- Pulls a robot's arm with the force of a compression spring: 2.3 to 5.2 kN, always in tension, changing with every cycle.
- Datum: the axis of the pin at the arm; distances run back along the rod.
- Eye: its end face is at 88 mm, with an M16 thread 38 mm deep. An M6 set screw, 7 mm inside that face, is to lock it.
- Guide: a greased bronze bush for a 25 mm rod. It touches the rod between 107 and 300 mm. A rubber wiper in its end toward the arm runs on the rod between 90 and 214 mm.
- Piston: bore 20.2 mm, seated between 446 and 460 mm. An M20 lock nut, 24 mm high, follows.
- A lid stands at 488 mm at the closest.
- The rod must be held from turning while nut and eye are tightened, without marking its running face.
- 300 a year.

Tension that rises and falls calls for a tough steel, and sliding through a wiper calls for a hard face. I take ground 42CrMo4 bar and chrome the running face.

The rod keeps 25 mm from 88 to 446 mm, where it steps down to 20 mm as the piston's shoulder. At the other end the step to M16 seats against the eye.

Between that step and the thread is a neck, 13 mm across and 11 mm long. The set screw presses there and leaves the thread whole. The neck is also the thinnest section: 5,200 / 133 = 39 N/mm².

A hexagon socket, 10 mm across flats, in the piston end takes a key while nut and eye are tightened, so no tool touches the chrome. The rod ends at 486 mm, 2 mm clear of the lid.

The model, in CadQuery:

```python
"""Balancer rod, along z. The axis of the pin at the arm lies at z = 0, and distances back along the rod are negative."""

from math import cos, radians
import cadquery as cq

PIN_KEY, PIN_KEY_DEEP = 10, 8
ROD_SHOULDER = -446
EYE_SHANK = -88
PISTON_NUT_AT = ROD_SHOULDER - 14
ROD_NECK_END = EYE_SHANK + 11
ROD_END = EYE_SHANK + 34
ROD_START = ROD_SHOULDER - 40
EDGE, SHOULDER_EDGE = 1.5, 1.0

# The (radius, z) outline of a turned piece, with a lead-in chamfer on every outside corner.
half_section = [
    (0, ROD_START),
    (20 / 2 - EDGE, ROD_START),
    (20 / 2, ROD_START + EDGE),
    (20 / 2, PISTON_NUT_AT),
    (16.4 / 2, PISTON_NUT_AT),
    (16.4 / 2, PISTON_NUT_AT + 5),
    (20 / 2, PISTON_NUT_AT + 5),
    (20 / 2, ROD_SHOULDER),
    (25 / 2 - SHOULDER_EDGE, ROD_SHOULDER),
    (25 / 2, ROD_SHOULDER + SHOULDER_EDGE),
    (25 / 2, EYE_SHANK - EDGE),
    (25 / 2 - EDGE, EYE_SHANK),
    (13 / 2, EYE_SHANK),
    (13 / 2, ROD_NECK_END),
    (16 / 2, ROD_NECK_END),
    (16 / 2, ROD_END - EDGE),
    (16 / 2 - EDGE, ROD_END),
    (0, ROD_END),
]

rod = cq.Workplane("XZ").polyline(half_section).close().revolve(360, (0, 0), (0, 1))

# A hexagon socket in the end of the piece
key_socket = (
    cq.Workplane("XY", origin=(0, 0, ROD_START))
    .polygon(6, PIN_KEY / cos(radians(30)))
    .extrude(PIN_KEY_DEEP)
)

result = rod.cut(key_socket)  # holds it while nut and eye are tightened
```
